At each end of a walking robot's trunk, two gear cases must be held to two rails. This part does that, and stops the leg units if they tilt too far.

From the trunk's middle and the height of the tilt axis, x across and y up, in mm:
- Worm axes at (±38, −34). On the case side a 21 mm bearing stands 1.5 mm proud. On the other side a motor tube has an 18 mm spigot, 2 mm long. Both must share one axis.
- M3 screws clamp tube and case through the part, at ±14 across and ±16 up from each worm axis.
- Rails, 20 mm square, M5 in their ends: (±64, 15).
- A shroud: two M3-size screws at (±6, −48).
- Stop jaws, 5 mm wide, at x = ±78 to ±83. They land flat on faces at y = ±6 with 310 N.
- Sensor leads pass through near (±8, −27).
- 4 a year.

The two pilots set the thickness. A 21.04 mm recess, 1.65 mm deep, takes the bearing, and an 18 mm bore behind it takes the 2 mm spigot. Together they need 3.65 mm, so I use 4 mm 6061-T6 plate. The outline is laser-cut. The pilots are milled together, because they line up the motor with its worm.

The lower part is 116 mm wide, which backs both gear cases across their full width; only the top 6 mm of their faces lies mostly over the window between the rails. Above, the plate widens to 148 mm and covers the ends of the rails.

Between them a lug on each side reaches out to x = ±83, with flat faces at y = ±6. The lug's outer corners are rounded by 1 mm, so each jaw bears on 4 of its 5 mm: 310 N on 4 × 4 mm is about 19 MPa. The lugs are part of the plate, so the stops need no extra pieces.

A 34 × 28 mm window between the cases lets the sensor leads through. A larger one, 96 × 24 mm, takes out weight between the rails.

The model, in OpenSCAD:

```openscad
// Bulkhead. The gear cases bear on z = 0.

$fn = 96;

TRACK = 300;
MODULE = 1.25;
TEETH = 40;
WORM_D = 18;
WHEEL_D = MODULE * TEETH;
CENTRES = (WHEEL_D + WORM_D) / 2;
PAD_HALF = 20;
PAD_SCREWS = [16, 14];
WORM_PILOT = 1.5;
PILOT_DEPTH = WORM_PILOT + 0.15;
FLANGE_BORE = 18;
SLIDE = 0.02;  // clearance round the bearing, added to the recess's radius
HANGER_Z = 67;
DRIVE_Z = 38;
BULKHEAD_T = 4;
BULKHEAD_FOOT = -56;
LUG_HALF = 6;
SHROUD_SCREWS = [6, -48];
RAIL = 20;  // 20 x 20 section, slot 6
RAIL_Y = 64;
RAIL_Z = 15;
TRAY_Z = RAIL_Z + RAIL / 2;
CLEAR_M3 = 3.4;
CLEAR_M5 = 5.5;
eps = 0.01;

function corners(x, y) = [[-x, -y], [x, -y], [x, y], [-x, y]];

WORM_BEARING = [12, 21, 5, 14.9];  // 6801: bore, outside, width, inner ring
TUBE_SCREWS = corners(PAD_SCREWS[1], PAD_SCREWS[0]);
WORM_AXES = [for (way = [-1, 1]) [way * DRIVE_Z, -CENTRES]];
BULKHEAD_SCREWS = [for (axis = WORM_AXES, screw = TUBE_SCREWS) axis + screw];

half = RAIL_Y + RAIL / 2;
lug = TRACK / 2 - HANGER_Z;
foot = DRIVE_Z + PAD_HALF;
flank = [[foot, BULKHEAD_FOOT], [foot, -16], [half - 4, -LUG_HALF], [half, -LUG_HALF], [half, TRAY_Z]];

module rounded_rectangle(x, y, r) {
    offset(r = r)
        square([x - 2 * r, y - 2 * r], center = true);
}

module outline() {
    difference() {
        // inner corners
        offset(r = -3) offset(delta = 3)
            union() {
                // body
                offset(r = 3) offset(delta = -3)
                    polygon(concat(flank, [for (i = [len(flank) - 1:-1:0]) [-flank[i][0], flank[i][1]]]));
                // lugs
                rounded_rectangle(2 * lug, 2 * LUG_HALF, 1);
            }
        translate([0, 6])
            rounded_rectangle(96, 24, 8);
        translate([0, -27])
            rounded_rectangle(34, 28, 5);
    }
}

module hole(d) {
    translate([0, 0, -eps])
        cylinder(d = d, h = BULKHEAD_T + 2 * eps);
}

module bulkhead() {
    difference() {
        linear_extrude(BULKHEAD_T)
            outline();
        for (p = WORM_AXES)
            translate(p) {
                hole(FLANGE_BORE);
                translate([0, 0, -eps])
                    cylinder(r = WORM_BEARING[1] / 2 + SLIDE, h = PILOT_DEPTH + eps);
            }
        for (p = BULKHEAD_SCREWS)
            translate(p)
                hole(CLEAR_M3);
        for (way = [-1, 1]) {
            translate([way * SHROUD_SCREWS[0], SHROUD_SCREWS[1]])
                hole(CLEAR_M3);
            translate([way * RAIL_Y, RAIL_Z])
                hole(CLEAR_M5);
        }
    }
}

bulkhead();
```
